- An arm on each side of a 6 kg robot that lifts it over steps and turns it upright.
- Datum: the pivot axis, and the plane of the arm's inner face. Wheels turn 6.5 mm inboard of it.
- Reach: at least 205 mm from the axis. When stowed it must stay within 260 mm, and within 77 mm above and below the axis.
- Room outward: 21 mm, which keeps the robot within its width of 300 mm.
- Drive: a metal core, 16.3 mm long, fills the root. It is D-shaped: 21.25 mm radius round a point 11.5 mm toward the tip, cut flat 8.75 mm from the axis. A 3 mm flange on the core lies behind the arm's inner face and stops the arm toward the wheel. A cap plate of 24 mm radius round the same point, cut flat 8.9 mm from the axis and 2.5 mm thick, is screwed to the core's end and keeps the arm on.
- Torque: up to 18 N m on one arm, either way; that is 79 N at the tip.
- Edges and tip scrape on concrete, wet or dusty.
- 600 a year.

600 light, ribbed arms a year suit a mould, and PA6 with 30% glass stands scraping and the drive torque.

The arm reaches 227.5 mm. It is 63 mm wide near the root, where bending is greatest, and narrows to 35 mm at the tip. It is a tray 19.5 mm deep: a 3 mm floor toward the wheel, 2.5 mm side walls and 2.3 mm ribs, open outward so that one core forms all pockets. Eleven cross ribs stand 16.8 mm apart, with rings set among them.

The root is a D-shaped through socket. Its flat is about 37 mm long between the corner radii, and 18 N m presses half of it with some 1,450 N, or 4.8 MPa on average. Ribs behind the flat pass this on. The root wall stops at 16.3 mm height, level with the core, so the cap lies on both and finishes inside the arm's thickness.

Nearly all walls have 0.6 degree draft. Seven small notches break up the tip.

The model, in FreeCAD:

```python
"""Flipper."""

import math

import FreeCAD as App
import Part
from FreeCAD import Vector

draft = 0.6
flipper_t = 19.5
flipper_floor = 3
flipper_wall = 2.5
rib_w = 2.3
root_u, root_r, root_cut, shoulder_u, shoulder_v, tip_u, tip_r = 11.5, 24, 9, 21, 31.5, 210, 17.5
rib_first, rib_pitch, rib_count, cell_corner = 25, 16.8, 11, 1
flipper_rings = [(58.6, 18.7, 6), (104.5, 14.3, 6), (151, 11.7, 6), (183.5, 8.3, 6), (205.7, 8.2, 6), (20, 18.7, 5), (29, 14.3, 5), (26, 0, 5)]  # u, v, radius
tip_notches, tip_notch_pitch = 7, 26
flipper_cap_at = 16.3
sides = (-1, 1)
Z = Vector(0, 0, 1)


def polar(r, angle):
    return r * math.cos(math.radians(angle)), r * math.sin(math.radians(angle))


def drafted(height):
    """How far a drafted wall leans over a height."""
    return height * math.tan(math.radians(draft))


def flip(p):
    """The point across the flipper's centre line."""
    return Vector(p.x, -p.y, p.z)


def arc(a, b, c):
    return Part.Arc(a, b, c).toShape()


def line(a, b):
    return Part.LineSegment(a, b).toShape()


def loft(low, low_z, high, high_z):
    """A drafted solid between two flat wires."""
    return Part.makeLoft([low.translated(Vector(0, 0, low_z)), high.translated(Vector(0, 0, high_z))], True, True)


def bar(a, b, width):
    """A web from a to b."""
    a, b = Vector(a[0], a[1], 0), Vector(b[0], b[1], 0)
    side = Z.cross(b - a).normalize() * (width / 2)
    return Part.Face(Part.makePolygon([a - side, b - side, b + side, a + side, a - side]))


def disc(u, v, r):
    """A ring's round, with its seam under a web."""
    face = Part.Face(Part.Wire(Part.makeCircle(r, Vector(u, v, 0))))
    return face.rotated(Vector(u, v, 0), Z, 165 if v < 0 else 195)


def cone(u, v, r, start, end, way=-1):
    """A drafted round, of radius r at its start, that narrows (-1) or widens (1) toward its end."""
    return Part.makeCone(r, r + way * drafted(end - start), end - start, Vector(u, v, start))


def root_outline(inset, blend, lean=0):
    """The D shape of a flipper's root, drawn in by lean."""
    r, cut, b = root_r - inset - lean, root_cut - lean, blend - lean
    centre = Vector(root_u, 0, 0)
    x = cut - b - root_u
    corner = Vector(root_u + x, math.sqrt((r - b) ** 2 - x ** 2), 0)
    out = (corner - centre).normalize()
    on_arc = centre + out * r
    on_cut = Vector(cut, corner.y, 0)
    middle = corner + (out + Vector(1, 0, 0)).normalize() * b
    return Part.Wire([
        arc(on_arc, Vector(root_u - r, 0, 0), flip(on_arc)),
        arc(flip(on_arc), flip(middle), flip(on_cut)),
        line(flip(on_cut), on_cut),
        arc(on_cut, middle, on_arc),
    ])


def arm_outline(inset=0):
    """The outline of the arm, drawn in by inset."""
    start = polar(root_r, 118)
    taper = math.atan2(shoulder_v, tip_u - shoulder_u) - math.asin(tip_r / math.hypot(tip_u - shoulder_u, shoulder_v))
    centre = Vector(root_u, 0, 0)
    root = Vector(root_u + start[0], start[1], 0)
    neck = Vector(root_cut, root_r + 0.3, 0)
    shoulder = Vector(shoulder_u, shoulder_v, 0)

    # outward normals of the three straight sides
    n1 = Z.cross(neck - root).normalize()
    n2 = Z.cross(shoulder - neck).normalize()
    n3 = Vector(math.sin(taper), math.cos(taper), 0)

    h = n1.dot(neck - centre) - inset
    root = centre + n1 * h + Z.cross(n1) * math.sqrt((root_r - inset) ** 2 - h ** 2)
    neck = neck - (n1 + n2) * (inset / (1 + n1.dot(n2)))
    shoulder = shoulder - (n2 + n3) * (inset / (1 + n2.dot(n3)))
    tip = Vector(tip_u, 0, 0) + n3 * (tip_r - inset)
    return Part.Wire([
        arc(root, Vector(root_u - root_r + inset, 0, 0), flip(root)),
        line(flip(root), flip(neck)),
        line(flip(neck), flip(shoulder)),
        line(flip(shoulder), flip(tip)),
        arc(flip(tip), Vector(tip_u + tip_r - inset, 0, 0), tip),
        line(tip, shoulder),
        line(shoulder, neck),
        line(neck, root),
    ])


def flipper_cells(rings, inset=0):
    """The sharp-cornered cells between the ribs, drawn in by inset."""
    rib_u = [rib_first + k * rib_pitch for k in range(rib_count)]
    width = rib_w + 2 * inset
    ribs = [bar((u, -shoulder_v), (u, shoulder_v), width) for u in rib_u]
    for a, b in ((root_cut, 26), (rib_u[6], rib_u[7]), (rib_u[8], rib_u[9])):
        ribs.append(bar((a, 0), (b, 0), width))
    ribs.append(bar((tip_u, -8.2), (tip_u, 8.2), width))
    for s in sides:
        ribs.append(bar((root_cut, s * 16.8), (rib_u[6], s * 12.4), width))
        ribs.append(bar((rib_u[7], s * 11.7), (rib_u[8], s * 11.7), width))
        ribs.append(bar((rib_u[9], s * 8.3), (tip_u + tip_r, s * 8.2), width))
    for u, v, r in rings:
        ribs.append(disc(u, v, r + inset))
        if u > rib_u[5]:
            ribs.append(bar((u, v), (u, 3 * v), width))
    root_end = root_cut + flipper_wall + inset
    ribs.append(Part.makePlane(2 * root_r, 4 * root_r, Vector(root_end - 2 * root_r, -2 * root_r, 0)))
    return Part.Face(arm_outline(flipper_wall + inset)).cut(ribs).Faces


def flipper_pockets(rings):
    """The drafted pockets, with round corners."""
    cells = [cell for cell in flipper_cells(rings) if cell.Area > 15]
    pockets = []
    for core in flipper_cells(rings, cell_corner):
        if any(cell.distToShape(core.Vertexes[0])[0] < 0.01 for cell in cells):
            low = core.makeOffset2D(cell_corner - drafted(flipper_t - flipper_floor)).Wires[0]
            high = core.makeOffset2D(cell_corner).Wires[0]
            pockets.append(loft(low, flipper_floor, high, flipper_t))
    return pockets


def flipper_outside():
    arm = loft(arm_outline(drafted(flipper_t)), 0, arm_outline(), flipper_t)
    notches = []
    for k in range(tip_notches):
        x, y = polar(tip_r + 0.5, tip_notch_pitch * (k - tip_notches // 2))
        notches.append(cone(tip_u + x, y, 1.5, 0, flipper_t))
    return arm.cut(notches)


rings = sorted({(u, s * v, r) for u, v, r in flipper_rings for s in sides})
arm = flipper_outside()
arm = arm.cut(flipper_pockets(rings))
arm = arm.cut([cone(u, v, r - rib_w, flipper_floor, flipper_t, 1) for u, v, r in rings])
arm = arm.cut(loft(root_outline(flipper_wall, 2, drafted(flipper_cap_at)), 0, root_outline(flipper_wall, 2), flipper_cap_at))
arm = arm.cut(Part.makeBox(root_cut + root_r, 2 * shoulder_v, flipper_t - flipper_cap_at, Vector(-root_r, -shoulder_v, flipper_cap_at)))

result = arm
Part.show(result)
```
